When a robot arm jolts, a 7 kg rotor pushes its front bearing rearward with about 220 N, and this piece has to hold the bearing's outer ring in place. Take the bearing's rear face as datum. The ring is 80 mm outside and may be touched only beyond 71 mm diameter. Round it lies a steel sleeve of 88 mm diameter, then aluminium that can be tapped, flat out to 116 mm; both stand 0.2 mm below the datum. Plastic coil formers begin 6 mm behind the datum and cover radii from about 45 to 66 mm. The place is dry but warm. Production is 1,500 motors a year, with one in each.

A flat ring does this: 71 mm bore to touch only the outer ring, 114 mm outside to stay on the flat face. The bearing stands 0.2 mm proud, so the screws pull the plate onto it and clamp it without play.

Height decides the rest. Only 6 mm is free before the coil formers. With a 4 mm plate 2 mm remains, and an ordinary M4 cap head would foul them. The four screws are therefore countersunk flush, and 4 mm of plate still leaves a straight 1.8 mm below the cones.

The screws sit on a 100 mm circle. That keeps their threads 4 mm clear of the steel sleeve and leaves 2.5 mm of rim outside the heads.

The outline is flat and the load small, so it is laser cut from S235, countersunk in a jig and zinc plated. A stamping die would not pay at this number.

CAD program (CadQuery, mm):

```python
"""Bearing retainer."""

import cadquery as cq

CLEARANCE = {4: 4.5, 5: 5.5, 8: 9}  # ISO 273 medium
FRONT_SHOULDER_D = 71
RETAINER_D, RETAINER_T, RETAINER_PCD = 114, 4, 100

SUNK_HEAD_D = 8.96  # ISO 10642 M4

retainer = (
    cq.Workplane("XY")
    .circle(RETAINER_D / 2)
    .circle(FRONT_SHOULDER_D / 2)
    .extrude(RETAINER_T)
    .faces(">Z")
    .workplane(origin=(0, 0, RETAINER_T))
    .polarArray(RETAINER_PCD / 2, 0, 360, 4)
    .cskHole(CLEARANCE[4], SUNK_HEAD_D, 90)
)

result = retainer
```
